This arm carries the blade motor of a robotic mower and swings it about an upright 14 mm shaft. Datum is the spindle axis at the arm's underside; the shaft's axis lies 105 mm back and 33 mm left, 110 mm away, and is secured by a 4 mm cross pin 16 mm up. The spindle runs at 2,200 rpm in two 608 bearings at 8 to 15 and 28 to 35 mm height, above a shaft seal of 12 x 18 x 4 mm that starts at 3 mm. The 65 W motor's stator has a 29 mm bore and sits at 19 mm. Retaining compound holds both bearings and the stator. A round cover over the motor seals on a 77 x 2 mm O-ring, with three screws at 47 mm radius. Beside the motor the chassis leaves 25 mm of height. The blade guard lies flat against the arm's underside, from 22 to 110 mm radius, on the same three screws. A stump can push it with 130 N, 26 mm below the arm. Wet grass all round; 60,000 a year.

Spindle and pivot must stay parallel, and the closed motor has to lose its heat, so the arm is aluminium. Die casting in A380 forms ribs and bosses at this volume.

The arm is a 4 mm plate with a rim 11 mm high, wide round the motor and narrow at the pivot. One web joins the motor's end to the pivot boss. The boss is 21 mm high, under the 25 mm allowed, and gives the pressed shaft a long grip.

A tube in the middle holds both bearings inside and the stator outside, so motor and spindle share one centre. The spindle bore, the stator seat and the pivot bore are milled in one holding. The cross hole is drilled and reamed in a jig.

A groove takes the O-ring, and a low ring inside it centres the motor's cover. Two 8 mm holes in the pocket, one on each side of the web, are meant to let water out, but the blade guard lies flat under the arm, has no openings there yet and closes both. Before the parts are made, the guard must get its own. Its designer is therefore asked for a 10 mm hole under each, 70 mm from the spindle and 12 degrees to either side of the line to the pivot. That is 1 mm wider all round, so a guard that sits slightly off centre still leaves them open. The model below shows only the arm.

CAD program (FreeCAD, mm):

```python
"""Cutter arm. The origin lies on the spindle axis, 101 mm below the arm's underside; x points back, y to the right, z up."""

import FreeCAD as App
import Part
from FreeCAD import Vector
from math import acos, atan2, cos, degrees, hypot, radians, sin, tan


def polar(r, angle):
    return r * cos(radians(angle)), r * sin(radians(angle))


def ring(r, count, start=0):
    return [polar(r, start + 360 * k / count) for k in range(count)]


def rod(start, end, d, draft=0):
    """A round post, pin or hole of diameter d at its start, narrowing by its draft."""
    way = Vector(*end) - Vector(*start)
    if not draft:
        return Part.makeCylinder(d / 2, way.Length, Vector(*start), way)
    return Part.makeCone(d / 2, d / 2 - way.Length * tan(radians(draft)), way.Length, Vector(*start), way)


def posts(spots, d, z0, z1, draft=1):
    return [rod((p[0], p[1], z0), (p[0], p[1], z1), d, draft) for p in spots]


def turned(profile):
    """A half section (r, z), revolved about z."""
    points = [Vector(r, 0, z) for r, z in profile]
    face = Part.Face(Part.makePolygon(points + points[:1]))
    return face.revolve(Vector(0, 0, 0), Vector(0, 0, 1), 360)


spindle, pivot = (-222, 0), (-117, -33)
arm_z = 101
arm_t = 4
arm_boss_z = 122
cup_screw_r = 47
spindle_seal_z, spindle_bearing_z, spindle_bore, blade_stator_z = 104, (109, 129), 22.03, 120
cup_screws, cross_pin_z = ring(cup_screw_r, 3, 40), 117
arm_pivot = (pivot[0] - spindle[0], pivot[1] - spindle[1])
arm_top = arm_z + arm_t


def arm_plan(z, inset=0):
    """The hull of a large circle round the spindle and a small one round the pivot."""
    big, small, reach, aim = 56 - inset, 18.5 - inset, hypot(*arm_pivot), degrees(atan2(arm_pivot[1], arm_pivot[0]))
    side = degrees(acos((big - small) / reach))
    centre, end = Vector(0, 0, z), Vector(arm_pivot[0], arm_pivot[1], z)
    b = [centre + Vector(*polar(big, aim + a), 0) for a in (side, 180, -side)]
    s = [end + Vector(*polar(small, aim + a), 0) for a in (-side, 0, side)]
    return Part.Wire([Part.Arc(*b).toShape(), Part.LineSegment(b[2], s[0]).toShape(),
                      Part.Arc(*s).toShape(), Part.LineSegment(s[2], b[0]).toShape()])


low, high = spindle_bearing_z
aim = degrees(atan2(arm_pivot[1], arm_pivot[0]))

arm = Part.makeLoft([arm_plan(arm_z), arm_plan(112, 0.35)], True, True)
arm = arm.cut(Part.makeLoft([arm_plan(arm_top, 3.4), arm_plan(112, 3)], True, True))

# the rib narrows upwards by 2 degrees; the wedge is drawn along y and stood up
taper = (112 - arm_top) * tan(radians(2))
rib = Part.makeWedge(52.5, arm_top, -1.7, -1.7 + taper, 52.5 + taper,
                     103, 112, 1.7, 1.7 - taper, 103 - taper)
rib.rotate(Vector(0, 0, 0), Vector(1, 0, 0), 90)
rib.rotate(Vector(0, 0, 0), Vector(0, 0, 1), aim)

arm = arm.multiFuse([
    turned([(0, arm_top), (16.6, arm_top), (16.2, blade_stator_z), (14.5, blade_stator_z), (14.5, high + 6.5), (14, high + 7), (0, high + 7)]),
    turned([(34.2, arm_top), (37.3, arm_top), (37.1, arm_top + 3), (34.5, arm_top + 3)]),  # the cup's pilot
    rib] + posts([arm_pivot], 24, arm_top, arm_boss_z, 1.5)).removeSplitter()

cuts = [
    turned([(0, arm_z), (7, arm_z), (7, spindle_seal_z), (9, spindle_seal_z), (9, low), (spindle_bore / 2, low), (spindle_bore / 2, high + 7), (0, high + 7)]),
    turned([(11.4, arm_z), (11.8, low - 2.5), (13.6, low - 2.5), (14, arm_z)]),
    turned([(38, arm_top), (38.1, arm_top - 1.5), (40.7, arm_top - 1.5), (40.8, arm_top)])]
cuts += posts([arm_pivot], 14, arm_z, arm_boss_z, 0)
cuts += posts(cup_screws, 4.3, arm_top, arm_z, 2.5)
cuts += posts([polar(70, aim + a) for a in (-12, 12)], 8, arm_top, arm_z, 2.5)  # drains; the guard still needs a 10 mm hole under each
cuts.append(rod((arm_pivot[0], arm_pivot[1] - 15, cross_pin_z), (arm_pivot[0], arm_pivot[1] + 15, cross_pin_z), 4))
for tool in cuts:
    arm = arm.cut(tool)

result = arm.removeSplitter()
Part.show(result)
```
